- Lower half of a split clamp that holds a quadcopter's arm tube on its bottom plate. Eight per aircraft, 96 a year; all should be alike.
- Datum: the tube's axis. The tube is 20 mm, ground to h9.
- The plate's face lies 15 mm below the axis.
- M3 screws stand 15 mm either side of the axis. One comes up through the plate and reaches 9 mm below the axis; another comes down through the upper half to 7 mm below it, on the same line.
- The two halves must stay 0.4 mm apart before tightening.
- At the inner clamps a 3 m6 × 8 dowel, flush with the plate's face, enters a hole in the tube and sets its angle and reach. Nothing else may hold the dowel.
- The tube presses down with up to 168 N at full thrust and about 650 N in a hard landing, with vibration at 80 to 117 Hz.

Two screws meet in each hole from opposite ends, so I tap M3 right through. The lower screw gets 6 mm of thread and the upper one 6.8 mm, with 2 mm between their tips. That, and a pressed dowel, call for metal: milled 6061.

The body is 37 mm wide, which leaves 2 mm outside each thread and 3.5 mm between thread and bore. It is 8 mm along the tube, so 650 N gives about 4 MPa on the seat. The top stops 0.2 mm below the axis, half of the clamping gap.

The dowel's seat is reamed to 2.98 mm, so every m6 dowel is a press fit, with 5 mm of its length held. All eight get this hole, though only the inner four get a dowel; one part then serves both places. The profile is cut lying down, and the holes standing up.

The part in FreeCAD (millimetres):

```python
"""Clamp saddle. Drawn upside down: the tube's axis is z, and the plate's face is at y = +15."""

import FreeCAD as App
import Part
from FreeCAD import Vector

M3 = 3
SPLIT = 0.4  # gap that the screws of a split clamp draw on

PLATE_GAP = 30
ARM_D = 20
PIN_D = 3
PIN_SEAT = PIN_D - 0.02  # reamed under size, so that every m6 dowel is a press fit
CLAMP_W = 37
CLAMP_T = 8
CLAMP_BOLT = 15

# Half a clamp about the arm's axis, which is z.
low, high = SPLIT / 2, PLATE_GAP / 2
clamp = Part.makeBox(CLAMP_W, high - low, CLAMP_T, Vector(-CLAMP_W / 2, low, -CLAMP_T / 2))
arm = Part.makeCylinder(ARM_D / 2, CLAMP_T + 2, Vector(0, 0, -CLAMP_T / 2 - 1))

holes = [
    Part.makeCylinder(d / 2, high + 2, Vector(x, -1, 0), Vector(0, 1, 0))
    for x, d in ((-CLAMP_BOLT, M3), (CLAMP_BOLT, M3), (0, PIN_SEAT))
]

result = clamp.cut(arm).cut(holes)
Part.show(result)
```
